Each jaw of a hydraulic gripper turns on an upright pin through a hub that is welded into two jaw plates, 12 mm thick, whose inner faces are 76 mm apart about the hub's middle; 50 hubs are needed a year. Top and bottom plates of the gripper stand 150 mm apart, and between them and the hub come, at each end, a bronze bush's flange 3 mm thick and 62 mm across and 2.5 mm for shims. The bushes are 48 mm outside, reach 55 mm into each end and together carry 26.5 kN; they need grease from outside, through a nipple with 6 mm of M8 thread, in heat and scale dust.

The stack between the gripper plates leaves 150 − 2 × 5.5 = 139 mm for the hub. Its bore is 48 mm for the bushes, with a small chamfer at each mouth to start them.

An outside diameter of 64 mm backs the whole of the 62 mm bush flange. It also leaves a wall of 8 mm, enough for the nipple's thread. Strength asks for less: the middle of each bush lies almost under a jaw plate, so the 26.5 kN passes straight out without bending the hub.

The nipple's hole is at mid-length. The two bushes end 29 mm apart there, so grease fills that space and feeds both.

Hollow bar of S355 saves most of the boring and welds well to the jaw plates. Welding shrinks the bore, so it is sized to its press fit afterwards.

The part in FreeCAD (millimetres):

```python
"""Carrier boss."""

import FreeCAD as App
import Part
from FreeCAD import Vector

Y = Vector(0, 1, 0)
BUSH_D = 48
BUSH_FLANGE_T = 3
SHIM_ROOM = 2.5
BODY_GAP = 150
BOSS_D = 64
BOSS_L = BODY_GAP - 2 * (BUSH_FLANGE_T + SHIM_ROOM)


def turn(points):
    """Revolves a half section, given as (radius, z), about Z."""
    corners = [Vector(r, 0, z) for r, z in points]
    face = Part.Face(Part.makePolygon(corners + corners[:1]))
    return face.revolve(Vector(0, 0, 0), Vector(0, 0, 1), 360)


inner, outer, half = BUSH_D / 2, BOSS_D / 2, BOSS_L / 2
piece = turn([(inner + 0.5, -half), (outer, -half), (outer, half), (inner + 0.5, half), (inner, half - 0.5), (inner, 0.5 - half)])
piece = piece.cut(Part.makeCylinder(8 / 2, outer, Vector(0, outer, 0), -Y))  # for a grease nipple

result = piece
Part.show(result)
```
